This bench titrator's cover carries display and cell and keeps 25 mL spills off the mains inlet, right rear; 300 a year. In mm from centre (x), front (y) and bench (z), it fits over a chassis 214 wide, to y 280, z 10–117, its front receding at 35° from z 34, with M3 threads in its sides at y/z 55/19.5, 150/19.5, 245/19.5 and 270.5/60 and behind at x/z ±20/110.5. A 218×141 bezel (ten M3, 66×58 pitches) and 165×100 display (four M3, 181×96) centre 71.5 up a 30° plane from y 0, z 48; at z 120 stand a cell holder at y 180 (30 N, three M3 on an 82 circle), above a 34 magnet rotor on M3 posts 48 apart, and two 12 mm sockets, 11 over flats, at x/y ±24/257, with M4 studs (earth, cable clip) left at y/z 142/86 and 113/69.

Tools for a moulded cover would not pay at 300 a year. I cut one blank of 1.5 mm steel, fold deck, slope, nose and sides from it, weld and dress the seams, and powder-coat it.

The sides stand 0.5 mm off the chassis. Their screw holes are 4 mm for M3, to take up the scatter across several bends.

Spills off the back would run over the inlet, so the rear flange turns out into a gutter 16 mm wide and 9 deep. Over 215 mm that is 31 mL. The sides shut its ends, and it drains at the far left, by an 18 mm spout.

Steel near the magnets would short their field. A 48 mm window leaves 7 mm round the 34 mm rotor, and the holder covers it. The display's opening is 168 x 103 mm, 1.5 mm clear all round. The socket holes keep the flats, 11.2 mm across, so a socket can't turn when its plug is tightened.

The part in CadQuery (millimetres):

```python
"""Body. Deck, slope, nose, gutter and sides from one blank; the seams along slope, nose, rear corners and the gutter's ends are welded and dressed."""

import math
import cadquery as cq

SHEET, BEND_R = 1.5, 1.2
OUTER_R = BEND_R + SHEET
SEAM = 0.2  # between sheets, for the weld
FIT = 0.5  # between the body and what it slides over: two powder coats and the scatter of the bends
WIDTH, DEPTH, DECK_Z = 218, 282, 120
NOSE_TOP, NOSE_FOOT, SLOPE_ANGLE = 48, 34, 30
FLOOR_Z = 10
CHIN_ANGLE = 35
LIP = 8
GUTTER_W, GUTTER_FLOOR, GUTTER_TOP = 16, 97, 106  # catches what runs off the back of the deck: 31 mL
SPOUT_W, SPOUT_L, SPOUT_ANGLE = 18, 10, 45  # its only outlet, at the end far from inlet and switch
HALF = WIDTH / 2
PANEL_Y = DEPTH - SHEET - FIT
FLOOR_TOP = FLOOR_Z + SHEET
SLOPE_LENGTH = (DECK_Z - NOSE_TOP) / math.sin(math.radians(SLOPE_ANGLE))
SLOPE = cq.Plane(cq.Location((0, 0, NOSE_TOP), (SLOPE_ANGLE, 0, 0)))
CHIN = cq.Plane(cq.Location((0, 0, NOSE_FOOT), (-CHIN_ANGLE, 0, 0)))
M3_CLEAR = 3.4
M3_CLINCH = 4.2
M4_STUD = 4
CASE_CLEAR = 4  # for M3 screws across bends
LOW_SCREW_Z, HIGH_SCREW_Z = FLOOR_Z + 9.5, DECK_Z - 9.5
TRAY_SCREWS = [(y, LOW_SCREW_Z) for y in (55, 150, 245)]  # y, z on each side
PANEL_SIDE_SCREW = (PANEL_Y - 9.5, 60)  # low, where the side springs in by the fit
PANEL_SCREWS = [(s * u, z) for u, z in ((70, LOW_SCREW_Z), (20, HIGH_SCREW_Z)) for s in (-1, 1)]  # none above inlet or vents
SCREEN = cq.Plane(SLOPE.location * cq.Location((0, 71.5, 0)))
POCKET_W = 168
POCKET_L = 103
POCKET_R = 3.5
DISPLAY_SCREWS = [(x, y) for x in (-90.5, 90.5) for y in (-48, 48)]
BEZEL_PITCH_X, BEZEL_PITCH_Y = 66, 58  # ten screws all round
BEZEL_SCREWS = [(i * BEZEL_PITCH_X, j * BEZEL_PITCH_Y) for j in (-1, 0, 1) for i in (-1.5, -0.5, 0.5, 1.5) if j or abs(i) > 1]
CELL_Y = 180
HOLDER_PCD = 82
HOLDER_SCREWS = [(HOLDER_PCD / 2 * math.cos(math.radians(a)), HOLDER_PCD / 2 * math.sin(math.radians(a))) for a in (30, 150, 270)]
FIELD_WINDOW = 48  # keeps the steel deck away from the magnets
SPACER_PITCH = 48
SPACERS = [(x * SPACER_PITCH / 2, y * SPACER_PITCH / 2) for x in (-1, 1) for y in (-1, 1)]
PLATE_Y = 257
SOCKET_X, SOCKET_THREAD, SOCKET_FLATS, SOCKET_PLAY = 24, 12, 11, 0.2  # sealed GX12: two flats key it in the deck and in the 1.5 mm plate that lies on the deck under both sockets
BODY_EARTH = (142, 86)
LOOM_D = 8.5
LOOM_BEND = 27
LOOM_FALL = 45
CLIP_W = 10
CLIP_T = 1.2
CLIP_REACH = 12
CLIP_AXIS = CLIP_T + LOOM_D / 2
TRAY_CLIP_Y = 44
LOOP = cq.Plane(cq.Location((0, TRAY_CLIP_Y, FLOOR_TOP + CLIP_AXIS), (LOOM_FALL, 0, 0)))
BODY_CLIP_STUD = LOOP.toWorldCoords((0, 3 * LOOM_BEND + CLIP_W / 2, -CLIP_REACH)).toTuple()[1:]  # y, z on the left side


def yz(plane, along, off=0):
    """y and z of a point on the slope or the chin."""
    point = plane.toWorldCoords((0, along, off))
    return point.y, point.z


def folded(*corners):
    """Section of a bent sheet whose outer face runs counter-clockwise through the corners."""
    outer = [cq.Vector(*corner) for corner in corners]
    inward = [cq.Vector(0, 0, 1).cross(b - a).normalized() for a, b in zip(outer, outer[1:])]
    inner = [point + (m + n) * (SHEET / (1 + m.dot(n))) for point, m, n in zip(outer, inward[:1] + inward, inward + inward[-1:])]
    section = cq.Sketch().polygon([point.toTuple() for point in outer + inner[::-1] + outer[:1]])
    for k in range(1, len(outer) - 1):
        hollow, round_side = (inner, outer) if inward[k - 1].cross(inward[k]).z > 0 else (outer, inner)
        section.reset().vertices(cq.selectors.NearestToPointSelector(hollow[k].toTuple())).fillet(BEND_R)
        section.reset().vertices(cq.selectors.NearestToPointSelector(round_side[k].toTuple())).fillet(OUTER_R)
    return section.reset()


def keyed(play=0):
    """The section of an electrode socket's shank, and with play its hole."""
    return cq.Sketch().circle((SOCKET_THREAD + play) / 2).rect(SOCKET_FLATS + play, 2 * SOCKET_THREAD, mode="i")


nose = [(0, NOSE_TOP), (0, NOSE_FOOT), yz(CHIN, LIP)]
crest_y, side_top, inset = yz(SLOPE, SLOPE_LENGTH)[0], DECK_Z - OUTER_R, SHEET + SEAM
slope_tan, chin_tan = math.tan(math.radians(SLOPE_ANGLE)), math.tan(math.radians(CHIN_ANGLE))
upper = (inset, NOSE_TOP - inset * math.tan(math.radians(45 - SLOPE_ANGLE / 2)))
lower = (inset, NOSE_FOOT + inset * math.tan(math.radians(45 - CHIN_ANGLE / 2)))
brink, fall = DEPTH + GUTTER_W, math.radians(SPOUT_ANGLE)
gutter = [(brink - OUTER_R, GUTTER_FLOOR), (DEPTH, GUTTER_FLOOR)]
outer_floor = [(brink, GUTTER_FLOOR), (brink - GUTTER_W / 2, GUTTER_FLOOR)]
ear = [(DEPTH, GUTTER_FLOOR - SHEET), (brink + SHEET, GUTTER_FLOOR - SHEET), (brink + SHEET, GUTTER_TOP), (DEPTH, GUTTER_TOP)]  # shuts the gutter's end

body = (
    cq.Workplane("YZ")
    .placeSketch(folded(*gutter, (DEPTH, DECK_Z), (crest_y, DECK_Z), *nose))
    .extrude(HALF - OUTER_R)
)
body = body.union(cq.Workplane("YZ").placeSketch(folded(*gutter, (DEPTH, side_top - SEAM))).extrude(HALF - inset))
body = body.union(cq.Workplane("YZ").placeSketch(folded(yz(SLOPE, SLOPE_LENGTH - 3), *nose)).extrude(HALF))

# the side, folded down from the deck; its corner reliefs are welded shut with the seams, and drawn open
body = body.union(
    cq.Workplane("XZ", origin=(0, crest_y + 1, 0))
    .placeSketch(folded((HALF, DECK_Z - 5), (HALF, DECK_Z), (HALF - 5, DECK_Z)))
    .extrude(-(DEPTH - OUTER_R - SEAM - crest_y - 1))
)
side_corners = [
    (DEPTH, FLOOR_Z), *ear, (DEPTH, side_top), (inset + (side_top - upper[1]) / slope_tan, side_top), upper, lower,
    yz(CHIN, LIP + SEAM, inset), yz(CHIN, LIP + SEAM), ((NOSE_FOOT - FLOOR_Z) / chin_tan, FLOOR_Z),
]
side = (
    cq.Sketch()
    .polygon(side_corners + side_corners[:1])
    .vertices("<X or >X")
    .fillet(BEND_R)
    .reset()
    .push([*TRAY_SCREWS, PANEL_SIDE_SCREW])
    .circle(CASE_CLEAR / 2, mode="s")
    .reset()
)
body = body.union(cq.Workplane("YZ", origin=(HALF - SHEET, 0, 0)).placeSketch(side).extrude(SHEET))
body = body.mirror("YZ", union=True)

# the gutter's outer wall, and past a relief slot its spout
body = body.union(
    cq.Workplane("YZ", origin=(HALF - inset, 0, 0))
    .placeSketch(folded((brink, GUTTER_TOP), *outer_floor))
    .extrude(-(2 * (HALF - inset) - SPOUT_W - SHEET))
)
body = body.union(
    cq.Workplane("YZ", origin=(inset - HALF, 0, 0))
    .placeSketch(folded((brink + SPOUT_L * math.cos(fall), GUTTER_FLOOR - SPOUT_L * math.sin(fall)), *outer_floor))
    .extrude(SPOUT_W)
)

# display pocket and its screws
pocket = (
    cq.Sketch()
    .rect(POCKET_W, POCKET_L)
    .vertices()
    .fillet(POCKET_R)
    .reset()
    .push(DISPLAY_SCREWS)
    .circle(M3_CLINCH / 2)
    .reset()
    .push(BEZEL_SCREWS)
    .circle(M3_CLEAR / 2)
    .reset()
)
body = body.cut(cq.Workplane(SCREEN).placeSketch(pocket).extrude(-SHEET))

# field window, spacers and cell holder
body = body.cut(
    cq.Workplane("XY", origin=(0, CELL_Y, DECK_Z))
    .circle(FIELD_WINDOW / 2)
    .pushPoints(SPACERS)
    .circle(M3_CLINCH / 2)
    .pushPoints(HOLDER_SCREWS)
    .circle(M3_CLEAR / 2)
    .extrude(-SHEET)
)

# electrode sockets
for x in (-SOCKET_X, SOCKET_X):
    body = body.cut(cq.Workplane("XY", origin=(x, PLATE_Y, DECK_Z)).placeSketch(keyed(SOCKET_PLAY)).extrude(-SHEET))

# rear panel screws
body = body.cut(
    cq.Workplane("XZ", origin=(0, DEPTH, 0)).pushPoints(PANEL_SCREWS[2:]).circle(CASE_CLEAR / 2).extrude(SHEET)
)

# studs on the left side
body = body.cut(
    cq.Workplane("YZ", origin=(-HALF, 0, 0)).pushPoints([BODY_EARTH, BODY_CLIP_STUD]).circle(M4_STUD / 2).extrude(SHEET)
)

result = body
```
